To take a drone's outer wing off, the crew press a sprung steel plunger down with a thumb. The plunger lies inside the wing; this part brings it to the surface.

Datum: the plunger's top face when latched, up positive.

- The plunger has a blind hole in that face, 5 mm across and 4 mm deep.
- Above it, a 5.6 mm hole leads up through the structure to the floor of a pocket at +4.9 mm.
- The pocket is 18.6 x 14.6 mm with corners of 3.3 mm radius, and the wing's surface lies at about +10.5 mm.
- Releasing takes 1.8 mm of downward travel against up to 10 N of spring force. The part must not touch the floor before that.
- It should be close to flush, easy to find with a wet or gloved thumb, and unable to fall out.
- Salt spray and sun. Two per aircraft, 80 a year.

I make the button as a plate with a peg under it, in one piece of black PA12, printed upside down. At 80 a year no mould is worth having.

The plate is 18 x 14 mm, which fills the pocket with 0.3 mm of play all round and gives the thumb as much area as there is. It is 3.5 mm thick, and its upper edges are rounded to 1 mm.

The peg is 4.9 mm across. It goes 4 mm into the plunger and is glued there, so the button can't fall out, and it has 0.35 mm of play a side in the 5.6 mm hole. Under 10 N in the middle of the plate it carries 0.5 MPa. With the thumb at the plate's very end, 9 mm out, bending brings that to 8.3 MPa, against the 45 MPa or so that printed PA12 stands. A printed peg can come out 0.2 mm too thick, which is 0.1 mm more than the plunger's hole takes, so its last 4 mm must be rubbed down to 4.9 mm where it is tight, before it is glued.

The plate's underside stands 7.3 mm above the plunger, 2.4 mm over the pocket's floor. After 1.8 mm of travel 0.6 mm remain, so a little grit doesn't block the release.

The model, in CadQuery:

```python
"""Latch button. z points up as in the brief, but z = 0 lies 11.2 mm below the plunger's top face."""

import cadquery as cq

GLUE = 0.1
PLUNGER_Z = (-10, 11.2)
BUTTON = (18, 14, 18.5, 22)
BUTTON_PEG = (5, 4)

length, width, z0, z1 = BUTTON
button = (
    cq.Workplane("XY", origin=(0, 0, z0))
    .rect(length, width)
    .extrude(z1 - z0)
    .edges("|Z")
    .fillet(3)
    .faces(">Z")
    .edges()
    .fillet(1)
)
peg = (
    cq.Workplane("XY", origin=(0, 0, PLUNGER_Z[1] - BUTTON_PEG[1]))
    .circle((BUTTON_PEG[0] - GLUE) / 2)
    .extrude(z0 - (PLUNGER_Z[1] - BUTTON_PEG[1]))
)

result = button.union(peg)
```
